A quarter-turn ball valve behind a lab machine's rear panel needs a knob that shows at a glance whether it is open. Heights are outward from the panel's face. The valve's M14 neck stands out to 5 mm, with a nut 17 mm across flats and 2.5 mm high round it. From 5 to 21 mm the 6 mm stem has two flats, 4 mm apart. They face sideways when the valve is shut, and up and down when it is open. Turning takes up to 300 N mm, and the valve has its own end stops. Hands may be wet, and the panel is wiped with detergent or ethanol. The knob must come off for service. Yearly volume is 5,000.

A 50 mm disc with a raised bar across it serves as grip and pointer. With fingers at the ends of the 49 mm bar, 300 N mm takes about 6 N each. A line cut near one end marks the heading. The bar runs the way the stem's flats face, so it lies level when the valve is shut and upright when it is open.

It is moulded in ABS as a hollow shell with 2 mm walls, which avoids sink marks over most of it and leaves room for the valve's nut. The block that holds the set screw is the exception: beside the socket it is solid for about 6 mm, across the bar's full width of 9 mm. Sinks must be expected there in the bar's top and sides, and a fine texture on the bar makes them less plain. The knob stands 1 mm off the panel, and its hub starts 5 mm up inside, so it clears the valve's neck by 1 mm. Nothing inside stops it at that height, as the socket ends 2 mm beyond the stem, so a 1 mm shim goes under the rim while the set screw is tightened.

The hub's socket has two flats that take the torque. It tapers from 6.4 mm at the mouth to about 6.1 mm for the core pin, so it is a loose fit and needs a lock. An M3 x 6 set screw bears on one of the stem's flats and also holds the knob on. Its hole is drilled and tapped M3 after moulding, through the pointer's end, where a hex key reaches it.

The part in CadQuery (millimetres):

```python
"""Valve knob. Heights run outward from its rim, which stands 1 mm off the panel's face."""

import math
import cadquery as cq

DRAFT = 1
SEAT_DRAFT = 0.55
KNOB_D = 50
KNOB_H = 24
KNOB_BAR = 9
KNOB_WALL, KNOB_SEAT, KNOB_SCREW_Z, KNOB_SCREW_L = 2, 5, 17, 6
STEM_D = 6
STEM_FLAT = 1


def tan(degrees):
    return math.tan(math.radians(degrees))


def turned(points):
    """A round body from its outline (radius, z), closed along the axis."""
    outline = [(0, points[0][1]), *points, (0, points[-1][1])]
    return cq.Workplane("XZ").polyline(outline).close().revolve(360, (0, 0, 0), (0, 1, 0))


def tapered(width, depth, radius, z0, z1, lean, edge=0):
    """A rounded block that leans inward from z0 to z1, where its edge is rounded."""
    less = 2 * abs(z1 - z0) * tan(lean)
    sections = [
        cq.Sketch().rect(width - d, depth - d).vertices().fillet(radius).moved(cq.Location((0, 0, z)))
        for z, d in ((z0, 0), (z1, less))
    ]
    block = cq.Workplane("XY").placeSketch(*sections).loft(ruled=True)
    if edge:
        block = block.edges(">Z" if z1 > z0 else "<Z").fillet(edge)
    return block


def peg(d, z0, z1, lean=DRAFT):
    """A boss or cored hole that narrows from z0 to z1."""
    return turned([(d / 2, z0), (d / 2 - abs(z1 - z0) * tan(lean), z1)])


def with_flats(d, flat):
    """A circle with two flats, the first toward +x."""
    return cq.Sketch().circle(d / 2).rect(d - 2 * flat, d, mode="i")


def flatted(d, flat, z0, z1, lean=0):
    return (
        cq.Workplane("XY", origin=(0, 0, z0))
        .placeSketch(with_flats(d, flat))
        .extrude(z1 - z0, taper=lean)
    )


def knob_body(inset):
    r = KNOB_D / 2 - inset
    body = (
        cq.Workplane("XZ")
        .moveTo(0, 0)
        .lineTo(r, 0)
        .lineTo(r - 0.2, 5 - inset / 2)
        .radiusArc((0, 15 - inset), -36 + inset)
        .close()
        .revolve(360, (0, 0, 0), (0, 1, 0))
    )
    return body.union(
        tapered(KNOB_D - 1 - 2 * inset, KNOB_BAR + 1 - 2 * inset, 3.5 - inset, 0, KNOB_H - inset, 1.5, 3 - inset)
    )


KNOB_SCREW = (STEM_D / 2 - STEM_FLAT + KNOB_SCREW_L, 0, KNOB_SCREW_Z)
drilled = True

ceiling, hub = KNOB_H - KNOB_WALL, STEM_D + 4
knob = (
    knob_body(0)
    .cut(knob_body(KNOB_WALL))
    .union(peg(hub, 13, KNOB_SEAT))
    .union(tapered(hub + 3, KNOB_BAR - 1, 1, ceiling, 12.5, 0.6).translate((1.5, 0, 0)))
    .cut(flatted(STEM_D + 0.4, STEM_FLAT, KNOB_SEAT, ceiling, SEAT_DRAFT))
)
if drilled:
    # M3 set screw, reached through the pointer's end
    screw = cq.Workplane("YZ", origin=KNOB_SCREW)
    knob = knob.cut(screw.circle(1.5).extrude(-(KNOB_SCREW_L + 1)))
    knob = knob.cut(screw.circle(1.7).extrude(KNOB_D))
# the pointer's line
knob = knob.cut(cq.Workplane("XY", origin=(KNOB_D / 2 - 9, 0, KNOB_H)).box(10, 1.2, 1))

result = knob
```
